In a camera drone the stabilised camera, about 28 g with its motors, hangs from one carrier that floats on four rubber dampers. Design that carrier, for 100,000 aircraft a year. The datum is the yaw axis at the dampers' upper shoulders, z up. The dampers stand at x ±12.4, y ±10; each has a 3.0 mm neck with a groove 1.2 mm wide. The deck's top is at z -5.8, with an opening 18.4 mm wide round the axis.

The yaw motor comes up through it: 12 mm in diameter, 4.4 long, with a flat 5.6 mm from the axis toward +x. Its back lies at z -2.6, with M1.6 threads at y ±4, and its wires leave upward at x 3.6. Its hollow hub, 4.2 mm across, turns and ends flush with the back; the wires of the camera and the other motors come up through it. The arm it turns has its top at z -8.5. On that stands a peg at the rear (+y), radius 6.2 to 7.5, 14° wide and 1.9 high, which must be stopped at 25° either way. The motor can push with 0.006 N m.

The dampers fix the plate's thickness at 1.2 mm and put its four holes at the corners. Material between them would only add mass, so four 5.4 mm wide ears run out from a 16 mm centre. PA6-GF30 is stiff enough at that thickness, and one moulding also makes the motor's seat and the stop.

The motor's back lies below the plate, so a round cup hangs down over it, 14.4 mm across with a wall just over 1 mm. A flat in the cup keeps the motor from turning. Its floor is 1.5 mm thick; the two screws go in from above, with their heads in a dish, and releasing them frees the whole camera unit. A 6.9 x 4.6 mm slot between them, from x -2.3 to 4.6, lets the wires up. The turning hub sets its width: a slot 4 mm wide would be enough for the wires, but its floor would overlap the hub's end by 0.1 mm with no gap, and rub on it. This one clears the hub by 0.2 mm, and leaves 0.8 mm of floor between slot and screw holes.

The cup's skirt reaches down past the peg's top and has a notch of 50 + 14 = 64°, whose ends are the yaw stops. At the peg's radius the motor's peak torque is only 0.9 N.

The part in build123d (millimetres):

```python
"""Gimbal plate. The origin is the yaw axis, on the plate's underside. It goes over the yaw motor, so that two screws release the whole gimbal."""

import math
from build123d import *

DRAFT = 0.6
BOSS_DRAFT = 1.0
STOUT = 1.2  # the plate's thickness, which fits the dampers' grooves
CLEAR = 1.8
GIMBAL, YAW_Y = (0, -49.6, 18.0), 4.0
DRIVE_D, DRIVE_LONG, DRIVE_FLAT, DRIVE_SCREW = 12.0, 4.4, 5.6, 4.0  # gimbal motor
FLANGE = 1.5
STOP_HALF = 7
YAW_RANGE = (-25, 25)
YAW_ARM_TOP = (14.4, 17.0)
YAW_PEG, MOUNT_FLOOR = (6.2, 7.5, 1.9), 1.5
MOUNT_Z = 43.5
DAMPER_SPAN = (12.4, 10)
DAMPER_NECK = 3.0
DAMPERS = [(s * DAMPER_SPAN[0], GIMBAL[1] + YAW_Y + t * DAMPER_SPAN[1]) for t in (-1, 1) for s in (1, -1)]


def spot(axis, u, v, w):
    return Vector({"z": (u, v, w), "y": (u, w, v), "x": (w, u, v)}[axis])


def rectangle(u0, u1, v0, v1, r=0):
    return [(u0, v0, r), (u1, v0, r), (u1, v1, r), (u0, v1, r)]


def outline(corners, w, inset=0.0, axis="z"):
    """A closed wire through corners (u, v, radius), moved inward by inset, at w along the axis."""
    flat = [Vector(p[0], p[1]) for p in corners]
    sense = math.copysign(1, sum(a.cross(b).Z for a, b in zip(flat, flat[1:] + flat[:1])))
    bends = []
    for k, p in enumerate(flat):
        a, b = (p - flat[k - 1]).normalized(), (flat[(k + 1) % len(flat)] - p).normalized()
        p += Vector(-a.Y - b.Y, a.X + b.X) * (sense * inset / (1 + a.dot(b)))
        r, turn = corners[k][2] if len(corners[k]) > 2 else 0, math.atan2(a.cross(b).Z, a.dot(b))
        r = r and max(r - inset * sense * math.copysign(1, turn), 0.2)
        leg = r * math.tan(abs(turn) / 2)
        bends.append([p - a * leg, p + (b - a).normalized() * (r / math.cos(turn / 2) - r), p + b * leg] if r else [p])
    bends = [[spot(axis, p.X, p.Y, w) for p in bend] for bend in bends]
    edges = []
    for bend, following in zip(bends, bends[1:] + bends[:1]):
        edges += [Edge.make_three_point_arc(*bend)] if len(bend) > 1 else []
        edges += [Edge.make_line(bend[-1], following[0])] if (bend[-1] - following[0]).length > 1e-6 else []
    return Wire(edges)


def pad(corners, w0, w1, draft=DRAFT, axis="z", inset=0.0):
    """The outline extruded from w0 to w1; it narrows toward w1 by the draft."""
    if not draft:
        return Solid.extrude(Face(outline(corners, w0, inset, axis)), spot(axis, 0, 0, w1 - w0))
    return Solid.make_loft([outline(corners, w0, inset, axis), outline(corners, w1, inset + abs(w1 - w0) * math.tan(math.radians(draft)), axis)], ruled=True)


def post(at, d, w0, w1, draft=0.0, axis="z"):
    """A round boss or hole from w0 to w1; it narrows toward w1 by the draft."""
    base, high = Plane(spot(axis, *at, w0), z_dir=spot(axis, 0, 0, w1 - w0)), abs(w1 - w0)
    return Solid.make_cone(d / 2, d / 2 - high * math.tan(math.radians(draft)), high, base) if draft else Solid.make_cylinder(d / 2, high, base)


def cut(*tools):
    add(list(tools), mode=Mode.SUBTRACT)


def polar(r, angle, about=(0, 0)):
    return about[0] + r * math.cos(math.radians(angle)), about[1] + r * math.sin(math.radians(angle))


def flatted(d, flat, w0, w1, axis="z", draft=0.0, way=(0, 1)):
    """A round seat with one flat, which lies toward way."""
    a = math.degrees(math.atan2(way[1], way[0]))
    corners = [polar(flat, a, polar(d, a + 90)), polar(flat, a, polar(d, a - 90)), polar(d, a + 180, polar(d, a - 90)), polar(d, a + 180, polar(d, a + 90))]
    return post((0, 0), d, w0, w1, draft, axis) & pad(corners, w0, w1, draft, axis)


def sector(r0, r1, first, last, w0, w1, axis="z"):
    """A part of a ring, between two angles."""
    fan = [(0, 0), *(polar(2 * r1, first + (last - first) * k / 4) for k in range(5))]
    return (post((0, 0), 2 * r1, w0, w1, axis=axis) - post((0, 0), 2 * r0, w0, w1, axis=axis)) & pad(fan, w0, w1, 0, axis)


def mount_levels():
    """Under the gimbal's plate: the rim of its skirt, and the face that the yaw motor's back is screwed to."""
    arm = GIMBAL[2] + YAW_ARM_TOP[1] - MOUNT_Z
    return arm + 0.8, arm + FLANGE + DRIVE_LONG


centre, (rim, seat) = GIMBAL[1] + YAW_Y, mount_levels()
ears = [(x, y - centre) for x, y in DAMPERS]
with BuildPart() as plate:
    with BuildSketch():
        Circle(DRIVE_D / 2 + 2)
        for x, y in ears:
            with Locations((x / 2, y / 2)):
                SlotCenterToCenter(math.hypot(x, y), 5.4, rotation=math.degrees(math.atan2(y, x)))
    extrude(amount=STOUT)
    add(post((0, 0), DRIVE_D + 2.4, 0, rim, DRAFT))
    cut(flatted(DRIVE_D + 0.06, DRIVE_FLAT + 0.03, seat, rim - 1, draft=-0.5, way=(1, 0)), post((0, 0), DRIVE_D, seat + MOUNT_FLOOR, 2, -BOSS_DRAFT))
    cut(sector(1, DRIVE_D, 90 + YAW_RANGE[0] - STOP_HALF, 90 + YAW_RANGE[1] + STOP_HALF, rim - 1, rim + YAW_PEG[2] - 0.4))  # the notch that stops the yaw arm's peg
    # the wires' slot clears the motor's turning hub by 0.2
    cut(pad(rectangle(-2.3, 4.6, -2.3, 2.3, 1.9), seat - 1, 0, 0), *(post((0, s * DRIVE_SCREW), CLEAR, seat - 1, 0) for s in (1, -1)), *(post(at, DAMPER_NECK, -1, 2) for at in ears))

result = plate.part
```
